- Needed: the unbroken diagonal in each side of a welded aluminium pilot's cage, to stop the side leaning fore and aft.
- Ends: on two uprights, 25 mm outside diameter and 800 mm between centres. Measured from the floor, the centre lines meet at 335 mm on the front upright and 1,289 mm on the rear one, a slope of 50°.
- Middle: two shorter diagonals join it there from above and below, so that the four arms form an X.
- Load: up to 500 N, pushing or pulling along its length, in a landing with drift.
- Six a year, used indoors.

With 500 N along a member 1,245 mm long, buckling matters more than stress. A 19 × 1.2 tube of 6061 carries only 500 / 67 mm² = 7 MPa. It buckles at about 1.2 kN over its full length, and at about 4.7 kN in the plane of the cage side, where the crossing braces hold its middle.

The tube runs through the crossing uncut. The shorter diagonals are fitted to it, so its middle needs no holes or notches and stays straight in the jig.

Each end is sawn square, 10 mm short of the upright's centre line, and notched at 50° with a 25 mm hole saw. Sawing short leaves the tips of the notch blunt, where a feather edge would burn away under the torch. Both notches lean the same way, so the brace can be turned end for end.

A 3 mm vent near one end lets the air out during welding.

CAD program (OpenSCAD, mm):

```openscad
// Side brace, drawn lying along x. The origin is its upper end's node, where its centre line meets that of the rear upright.

$fn = 96;
eps = 0.01;

HALF = 400; // middle of the cage side to the centre line of each upright
CAGE_TUBE = [25, 2.5]; // diameter, wall
BRACE_TUBE = [19, 1.2];
BLUNT_EAR = 4; // least distance from a node to the ears of a notched tube
VENT = 3; // lets the air out of a tube that is welded shut
VENT_FROM_END = 70;
BRACE_ANGLE = 50;

length = 2 * HALF / cos(BRACE_ANGLE); // node to node

// How far short of the node a notched tube is sawn, so that its ears end blunt.
function ear(size, seat, lean = 0) =
    let (r = size[0] / 2, big = seat[0] / 2, flank = sqrt(big^2 - r^2))
    max(BLUNT_EAR, ceil(flank * abs(tan(lean)) <= r ? flank : (big - r * abs(sin(lean))) / cos(lean)) + 1);

// The fishmouth for a tube of size seat, which crosses at x and leans from z toward x.
module notch(x, size, seat, lean = 0) {
    reach = (size[0] / cos(lean) + seat[0] * abs(tan(lean))) / 2 + 2;
    translate([x, 0, 0])
        rotate([0, lean, 0])
            cylinder(d = seat[0], h = 2 * reach, center = true);
}

module vent(x, size) {
    translate([x, 0, -size[0] / 2 - eps])
        cylinder(d = VENT, h = size[1] + VENT + eps);
}

// Stock along x, sawn at start and end.
module tube(size, start, end) {
    translate([start, 0, 0])
        rotate([90, 0, 90])
            linear_extrude(end - start)
                difference() {
                    circle(d = size[0]);
                    circle(d = size[0] - 2 * size[1]);
                }
}

// A tube notched onto another at each end.
module between(size, length, first, second, leans = [0, 0]) {
    difference() {
        tube(size, ear(size, first, leans[0]), length - ear(size, second, leans[1]));
        notch(0, size, first, leans[0]);
        notch(length, size, second, leans[1]);
        vent(VENT_FROM_END, size);
    }
}

between(BRACE_TUBE, length, CAGE_TUBE, CAGE_TUBE, [-BRACE_ANGLE, -BRACE_ANGLE]);
```
